The driving camera of an outdoor robot sits behind the sloping nose and needs a clear pane in front of it. The pane leans back about 30 degrees from upright, and the camera, 22 mm across, looks straight ahead through it.

It goes into a recess in a printed nylon bezel. The recess is 50.4 mm wide and 92.5 mm high, its four corners cut by 5 mm across and 8 mm up, and it is 5.5 mm deep. A ledge about 3 mm wide runs all round the bottom.

The robot is hosed down to IP66, which means a jet of 100 litres a minute from a 12.5 mm nozzle. The pane must keep water out and survive gravel. Fifty a year, so no tooling.

The pane is flat and eight-sided, so I laser-cut it from clear acrylic sheet. The cut leaves a clean edge, and 50 a year need no tool. Acrylic also stands gravel better than thin glass.

It measures 50 x 92 mm, which leaves about 0.2 mm all round for adhesive. There are no holes: bonded to the ledge, the pane seals along its whole edge, and no screw can start a crack.

Thickness follows from the hose. The jet leaves at 13.6 m/s and pushes with 1.67 kg/s x 13.6 = 23 N. On a strip 44 mm wide across the 44 mm opening, 3 mm sheet sees about 4 N/mm², a small part of what acrylic bears. At 3 mm the outer face also lies 2.5 mm below the bezel's edge, which takes scrapes first.

CAD program (OpenSCAD, mm):

```openscad
// Nose window.

$fn = 96;

WINDOW_HALF = [[20, -48], [25, -40], [25, 36], [20, 44]];
THICKNESS = 3;

// A half outline and its mirror image across x = 0.
function both_x(points) = concat(
    points,
    [for (i = [len(points) - 1 : -1 : 0]) if (points[i][0] != 0) [-points[i][0], points[i][1]]]
);

linear_extrude(height = THICKNESS)
    polygon(both_x(WINDOW_HALF));
```
